- What it does: guides a toothed rubber-like track round the rear of a pool robot, and passes drive between track and axle.
- Datum: inner edge of the track, on the axle; outward positive, mm.
- Axle height over the pool floor: 38.8.
- Track: band 3.4 thick with 4 mm lugs outside. Inner teeth at 10.4 pitch along the band's middle, 5 high, 4.5 thick at the root and 2.6 at the tip, from 0 to +31.
- Axle end: round, 22 across, up to a shoulder at +3; then a hexagon, 17.95 across flats at +3 and 17.55 at its end, +24; 4.8 × 19 screw into it.
- Neighbours: a bush flange, 34 across, ends at +1; a side panel begins at +35. The screw's head must stay inside that.
- Load: up to 115 N of track pull, all of it as drive.
- 52 rpm, water and sand. 60,000 a year.

The axle's height fixes the rim: 38.8 less lug and band leaves a radius of 31.4 mm. The band's middle then runs at 33.1 mm, and 2π × 33.1/10.4 gives exactly 20 teeth.

I mould it in acetal, which slides well on the track's teeth in sandy water. The gaps between the wheel's teeth are 5.3 mm deep, 0.3 mm more than the track's teeth need, and leave about 2.3 mm in all beside their tips. For sand and for the stretch of the band 1 mm would do, but only at teeth that are fully in. Where the band runs on or off the wheel it straightens, and a track tooth's tip then swings toward the next wheel tooth. With 1 mm in all it would run up to 0.45 mm into that tooth, at the flange end, and the soft track would rub and wear there. So each wheel tooth is 1.2 mm thinner than that, 2.2 mm at its tip and 3.4 mm at the gap's floor, which leaves 0.15 mm free. Even if one tooth took all 115 N at its tip, it would bend at about 12 MPa, a fifth of what acetal bears.

Outside the teeth stands a 2.5 mm flange. The track's teeth end 0.5 mm short of it, so the track can't walk off outward.

The hub is a hexagonal sleeve that follows the axle's taper with 0.5 mm of play across flats. It hangs from a cup in the outer face, whose 3 mm floor rests on the axle's end and sinks the screw's head below the flange. Between hub and rim the wheel is hollow, so the walls stay even and the core draws straight out.

The model, in build123d:

```python
"""Rear wheel."""

from math import acos, cos, pi, radians, sin, sqrt, tan
from build123d import *

BIG = (4.8, 19, 4, 5.3, 9.6)
CLEAR = 3
DRAFT = 0.6
TRACK_PITCH = 10.4
REAR_TEETH = 20
BAND = 3.4
TOOTH_H = 5
TRACK_Y = 168
REAR_R = REAR_TEETH * TRACK_PITCH / (2 * pi) - BAND / 2
WHEEL_W = 34
FLANGE_T = 2.5
REAR_HEX = 18
HEX_END = 192


def polar(r, angle, about=(0, 0)):
    return about[0] + r * cos(radians(angle)), about[1] + r * sin(radians(angle))


def hexagon(flats, about=(0, 0), turn=0):
    return [polar(flats / sqrt(3), turn + 60 * k, about) for k in range(6)]


def grown(corners, by):
    """Corners (x, y, radius) moved outward: each with its point, the ways in and out, and its new radius."""
    points = [Vector(c[0], c[1]) for c in corners]
    hand = 1 if sum(a.cross(b).Z for a, b in zip(points, points[1:] + points[:1])) > 0 else -1
    out = []
    for k, (p, c) in enumerate(zip(points, corners)):
        a, b = (p - points[k - 1]).normalized(), (points[(k + 1) % len(points)] - p).normalized()
        normal = Vector(a.Y + b.Y, -a.X - b.X) * (hand / (1 + a.dot(b)))
        r = c[2] if len(c) > 2 else 0
        out.append((p + normal * by, a, b, r and max(r + by * (1 if hand * a.cross(b).Z > 0 else -1), 0.2)))
    return out


def outline(corners, z=0, grow=0):
    """A closed line of straights and corner arcs."""
    ends, edges = [], []
    for p, a, b, r in grown(corners, grow):
        half, p = acos(max(-1, min(1, a.dot(b)))) / 2, p + Vector(0, 0, z)
        ends.append((p - a * (r * tan(half)), p + (b - a).normalized() * (r / cos(half) - r), p + b * (r * tan(half)), r) if r else (p, p, p, 0))
    for (start, middle, end, r), following in zip(ends, ends[1:] + ends[:1]):
        edges += ([Edge.make_three_point_arc(start, middle, end)] if r else []) + [Edge.make_line(end, following[0])]
    return Wire(edges)


def between(wires, at=Plane.XY):
    """A solid ruled through outlines."""
    return Solid.make_loft([at.location * w for w in wires], ruled=True)


def prism(corners, z0, z1, draft=DRAFT, at=Plane.XY, grow=0):
    """An extrusion from z0 that narrows toward z1."""
    if not draft:
        return Solid.extrude(Face(at.location * outline(corners, z0, grow)), at.z_dir * (z1 - z0))
    return between([outline(corners, z0, grow), outline(corners, z1, grow - abs(z1 - z0) * tan(radians(draft)))], at)


def turned(profile, xy=(0, 0), at=Plane.XY):
    """A profile (radius, height) revolved about the z of a plane."""
    return at.location * Pos(*xy) * Solid.revolve(Face(Plane.XZ.location * outline(profile)), 360, Axis.Z)


def peg(d, z0, z1, draft=DRAFT, xy=(0, 0), at=Plane.XY):
    """A round pin or hole, d across at z0, that narrows toward z1."""
    return turned([(0, z0), (d / 2, z0), (d / 2 - abs(z1 - z0) * tan(radians(draft)), z1), (0, z1)], xy, at)


def around(solid, count, start=0):
    return [solid.rotate(Axis.Z, start + 360 * k / count) for k in range(count)]


def cut(*solids):
    add(list(solids), mode=Mode.SUBTRACT)


def sprocket(radius, count, z0):
    """The toothed rim that the track lies on, with its outer flange."""
    root, top = radius - TOOTH_H - 0.3, WHEEL_W - FLANGE_T
    # thin enough for the track's teeth to swing past, where the band straightens
    tooth = prism([(root - 1.5, -1.9), (radius - 0.02, -1.1), (radius - 0.02, 1.1), (root - 1.5, 1.9)], top, z0, 0.55)
    return [peg(2 * root, top, z0, 0.55), peg(2 * radius - 1.6, top, WHEEL_W, 2), *around(tooth, count, 180 + 180 / count)]


seat, root = HEX_END - TRACK_Y, REAR_R - TOOTH_H - 0.3
with BuildPart() as wheel:
    add(sprocket(REAR_R, REAR_TEETH, 2))
    cut(peg(2 * root - 5.6, WHEEL_W - FLANGE_T, 1, -DRAFT))
    add([peg(30, WHEEL_W - 1, seat, 1), prism(hexagon(REAR_HEX + 5.6), seat + 1, 3.3)])
    cut(peg(24, seat + 3, WHEEL_W + 1, -2), prism(hexagon(REAR_HEX + 0.05), seat, 3, -0.55), peg(BIG[CLEAR], seat - 1, seat + 4, 0))

result = wheel.part
```
